On a grab's three-tine jaw, the space between the middle tine and each outer one needs bridging near the root, to brace the tines against 20 kN sideways on a tip and to keep stones off the levers. Measure across from the jaw's centreline: the middle tine's face is at 25 mm and the outer one's at 250 mm. The bridge starts at a 70 mm cross tube and runs 42° downward; in that direction the load space begins about 300 mm from the tube's axis. With the jaws shut, a tine of the other jaw crosses the bridge's line about 240 mm from that axis. Two 20 mm lever plates, centred at 78 and 148 mm, stand 12 mm proud of the tube. Weld beads run round the tube at both tines and on both sides of each lever. We build 120 a year.

Stones scrape this plate, so it is 15 mm wear steel of 450 HB, laser-cut flat and welded with preheat. It is 225 mm wide and fills the space from tine to tine, which lets a sideways push on one tine reach the next.

It begins at the tube's surface, 35 mm from the axis, and ends at 191 mm, short of the load space and, with the jaws shut, about 23 mm clear of the other jaw's tine: 49 mm are left along the plate's line, but the tine crosses it at a slant of about 30°. The edge along the tube has two notches, 44 mm wide and 14 mm deep. They clear the lever plates by 12 mm on each side and 2 mm at the rim. The 12 mm is room for the beads between levers and tube, as much as at the tines. Notches 22 mm wide would clear the levers themselves, but with 1 mm on each side they would foul the beads, and the plate wouldn't seat. Its two corners there are clipped by 20 × 12 mm to pass the weld beads round the tube. The plate is flat, so turning it over makes the one for the other side.

CAD program (CadQuery, mm):

```python
"""Wide web. Bridges two tines of the three-tine jaw, from the small tube outward."""

import cadquery as cq

PLATE = 15                          # the plate's thickness
MIDDLE_T = 50
LEVER_T = 20
WIDE_Y = 250
INNER_LEVER_Y, OUTER_LEVER_Y = 68, 138
SMALL_D = 70
LEVER_RIM = 12                      # round the tubes
GUSSET_CLIP, NOTCH_PLAY = (20, 12), 2
WIDE_WEB_REACH = 191


def lever_notches(sides):
    """Where a web passes the levers' rims, with as much room for their weld beads as the clips leave at the tines; x from the small tube's axis."""
    return (
        cq.Workplane("XY")
        .pushPoints([(SMALL_D / 2, side * (y + LEVER_T / 2)) for side in sides for y in (INNER_LEVER_Y, OUTER_LEVER_Y)])
        .rect(2 * (LEVER_RIM + NOTCH_PLAY), LEVER_T + 2 * GUSSET_CLIP[1])
        .extrude(PLATE)
    )


(a, b), x, (y0, y1) = GUSSET_CLIP, SMALL_D / 2, (MIDDLE_T / 2, WIDE_Y)
web = (
    cq.Workplane("XY")
    .polyline([(x, y0 + b), (x + a, y0), (WIDE_WEB_REACH, y0), (WIDE_WEB_REACH, y1), (x + a, y1), (x, y1 - b)])
    .close()
    .extrude(PLATE)
    .cut(lever_notches([1]))
)

result = web
```
